An edge trimmer hangs beside a mower on an arm that swings back 70° when it strikes something.

Datum: the vertical fold axis and the bracket's top face.
- Pin 10 mm; its head sits 17 mm up. A bush flange lifts the arm 1 mm off the bracket.
- Motor can: axis 101 mm away, flat top 47 mm across and 15 mm below datum; two M4 screws from below, 12 mm to each side of the can's axis, across the arm. A 5 mm lead leaves its middle.
- Return spring round the pin: 26.6 mm outside, 20.6 inside, rising to 12 mm. Its end points up to 17 mm, at 11.8 mm toward the can and 4.5 to the side to which the arm swings.
- Stop post on the bracket: 9 mm across, 7 high, 25 mm from the axis, opposite the can. It must end the swing both ways.

The spring gives 1.3 N·m at rest and about 2.5 at 70°. About 1 kg hangs at the can; allow three times that for bumps. Outdoors. 3,000 a year.

The arm is a hollow hood, open below, so spring and lead lie inside it out of the rain. A die casting in A380 gives this with 2.6 mm walls and every boss in place. It is painted.

Its underside steps down from 1 mm above the bracket to the can's top, 15 mm below. In plan it widens from the pivot to about 55 mm over the can. The bump load, 30 N at 101 mm, makes 3 N·m, which stresses the channel beside the pivot by less than 10 MPa.

The pivot boss is 17 mm across at its foot, so the spring fits round it. A 3.3 mm hole in the roof holds the spring's end.

Two fingers, 8 mm wide, reach out on either side of the stop post. They stand 109.6° apart: 70° of swing, plus 19.8° at each end for half of post and finger. At rest the spring presses one on the post with 1.3 / 0.0235 = 55 N; the lever is 25 × cos 19.8° = 23.5 mm.

The hard load comes when an obstacle lets the arm go at 70°. The spring then throws it back with 1.9 N·m × 1.22 rad = 2.3 J, metal on metal. Even if arm and bracket give 5° in stopping it, finger and post take 1.1 kN on average. Nothing here shows that the fingers stand this for years: let a first casting snap back from 70° some thousands of times before the series starts.

The model, in FreeCAD:

```python
"""Trimmer arm. The fold axis is x = y = 0 and the bracket's top face z = 181; the can lies toward -x and swings back toward +y."""

import math
import FreeCAD as App
import Part
from FreeCAD import Vector


def polar(radius, degrees):
    return radius * math.cos(math.radians(degrees)), radius * math.sin(math.radians(degrees))


def slope(length, degrees):
    return abs(length) * math.tan(math.radians(degrees))


DRAFT = 1.5
CENTRE = [(0, 0)]
FOLD_X = -336
TRIM_X = -437
FOLD = 70
BRACKET_TOP = 181
SWING_TOP = 198
CAN_TOP = 166
FOLD_STOP, FOLD_FINGERS = 25, (-19.8, FOLD + 19.8)  # the stop's radius, and the two fingers that meet it
FOLD_HOLE = 3.3  # for the ends of the spring
FOLD_COIL = 11.8
FOLD_KINK = 4.5
CAN_SCREWS = [(0, -12), (0, 12)]


def bar(a, b, width):
    """The outline of a rib from a to b."""
    across = (Vector(*b) - Vector(*a)).normalize().cross(Vector(0, 0, width / 2))
    return [(p[0] + side * across.x, p[1] + side * across.y) for p, side in ((a, 1), (b, 1), (b, -1), (a, -1))]


def outline(points, at=0, by=0):
    """A wire through corners (x, y, radius) at height `at`, moved inward by `by`."""
    flat = [Vector(p[0], p[1], at) for p in points]
    hand = math.copysign(1, sum(a.cross(b).z for a, b in zip(flat, flat[1:] + flat[:1])))
    corners = []
    for k, p in enumerate(flat):
        a, b = (p - flat[k - 1]).normalize(), (flat[(k + 1) % len(flat)] - p).normalize()
        p = p + Vector(0, 0, hand).cross(a + b) * (by / (1 + a.dot(b)))
        turn = math.atan2(a.cross(b).z, a.dot(b))
        r = points[k][2] if len(points[k]) > 2 else 0
        r = r and max(r - by * math.copysign(1, turn * hand), 0.3)
        leg, sag = r * math.tan(abs(turn) / 2), r / math.cos(turn / 2) - r
        corners.append([p - a * leg, p + (b - a).normalize() * sag, p + b * leg] if r else [p])
    edges = []
    for here, there in zip(corners, corners[1:] + corners[:1]):
        if len(here) > 1:
            edges.append(Part.Arc(*here).toShape())
        edges.append(Part.LineSegment(here[-1], there[0]).toShape())
    return Part.Wire(edges)


def pad(points, start, end, by=0, lean=0):
    """Feature: an outline drawn from start to end, its sides leaning in by `lean` degrees."""
    sketch = outline(points, start, by)
    if lean:
        return Part.makeLoft([sketch, outline(points, end, by + slope(end - start, lean))], True, True)
    return Part.Face(sketch).extrude(Vector(0, 0, end - start))


def pegs(places, d, start, end, lean=0):
    """Feature: round bosses, d across at start."""
    tall = end - start
    if lean:
        return [Part.makeCone(d / 2, d / 2 - slope(tall, lean), tall, Vector(x, y, start)) for x, y in places]
    return [Part.makeCylinder(d / 2, tall, Vector(x, y, start)) for x, y in places]


def swing_body(by):
    reach = TRIM_X - FOLD_X
    top = SWING_TOP - by
    body = pad([(17, -15.5, 16), (17, 15.5, 16), (reach - 29, 29, 26), (reach - 29, -29, 26)], CAN_TOP - 4, top, by - 1, 2)
    return body.makeFillet(4.5 - by, [e for e in body.Edges if e.CenterOfMass.z > top - 0.01])


def under_swing():
    side = pad([(60, BRACKET_TOP + 1), (-44, BRACKET_TOP + 1, 6), (-62, CAN_TOP, 6), (-170, CAN_TOP), (-170, 120), (60, 120)], -70, 70)
    return side.rotated(Vector(0, 0, 0), Vector(1, 0, 0), 90)


bosses = [(TRIM_X - FOLD_X + x, y) for x, y in CAN_SCREWS]

arm = swing_body(0)
arm = arm.cut(swing_body(2.6))
arm = arm.cut(under_swing())

for turn in FOLD_FINGERS:
    arm = arm.fuse(pad(bar(polar(15.2, turn), polar(FOLD_STOP + 2, turn), 8), BRACKET_TOP + 1, BRACKET_TOP + 10, lean=2))
for peg in pegs(CENTRE, 17, BRACKET_TOP + 1, SWING_TOP - 1, -2) + pegs(bosses, 8.5, CAN_TOP, SWING_TOP - 1, -DRAFT):
    arm = arm.fuse(peg)
arm = arm.removeSplitter()

bores = pegs(CENTRE, 10.05, BRACKET_TOP, SWING_TOP)
bores += pegs([(-FOLD_COIL, FOLD_KINK)], FOLD_HOLE, BRACKET_TOP, SWING_TOP)
bores += pegs(bosses, 4, CAN_TOP, CAN_TOP + 12)
for bore in bores:
    arm = arm.cut(bore)

result = arm
Part.show(result)
```
